When a field vehicle is carried by a tractor, the top link pulls on an arm that swings about an upright 20 mm pin. Two of these parts, one above the arm and one below with 41.3 mm between them, hold the pin to a mast. The mast is a square tube, 63.5 mm wide with outer corners of 9.5 mm radius, and its face is 30.25 mm from the pin's axis. The arm's pull is 9.2 kN, shared by both, and runs parallel to that face. A body wall stands 32 mm from the axis on one side. Rubber washers of 26 mm between arm and lugs keep the arm from rattling. Rain and dust get in. Needed: 40 a year.

The pull runs across the lug, so it is a short cantilever loaded on edge. Half of 9.2 kN at 30.25 mm gives 139 N m at the mast.

The root should be as wide as the weld can use. The tube's flat between its corner radii is 44.5 mm, so the root takes all of it. In 4.76 mm S355 the modulus is 4.76 x 44.5² / 6 = 1,570 mm³, which makes 89 MPa. That leaves a factor of four to yield for bumps.

The plate is laser-cut flat and welded on. It stays nearly as wide out to the pin, 43 mm, and ends 21 mm past the axis with corners of 15 mm radius. That covers the rubber washers and clears the body wall by 10 mm at the root, where the lug is widest. The hole is 20.3 mm: the pin slips in by hand after coating.

The part in build123d (millimetres):

```python
"""Mast lug."""

from build123d import *

INCH = 25.4
T5 = 4.76
PIN_HOLE = 20.3
LUG_R = 21
HITCH_Y = -950
MAST_Y = -888
MAST_TUBE = 2.5 * INCH
MAST_WALL = T5


def outline(corners):
    """A closed outline through corners (a, b), or (a, b, radius) where they are rounded."""
    with BuildSketch() as sketch:
        Polygon(*[c[:2] for c in corners], align=None)
        for a, b, radius in (c for c in corners if len(c) > 2):
            fillet(sketch.vertices().sort_by_distance((a, b, 0))[0], radius)
    return sketch.sketch


reach, half = MAST_Y - MAST_TUBE / 2 - HITCH_Y, MAST_TUBE / 2 - 2 * MAST_WALL
with BuildPart() as part:
    with BuildSketch():
        add(outline([(half, reach), (-half, reach), (-LUG_R, -LUG_R, 15), (LUG_R, -LUG_R, 15)]))
        Circle(PIN_HOLE / 2, mode=Mode.SUBTRACT)
    extrude(amount=T5 / 2, both=True)

result = part.part
```
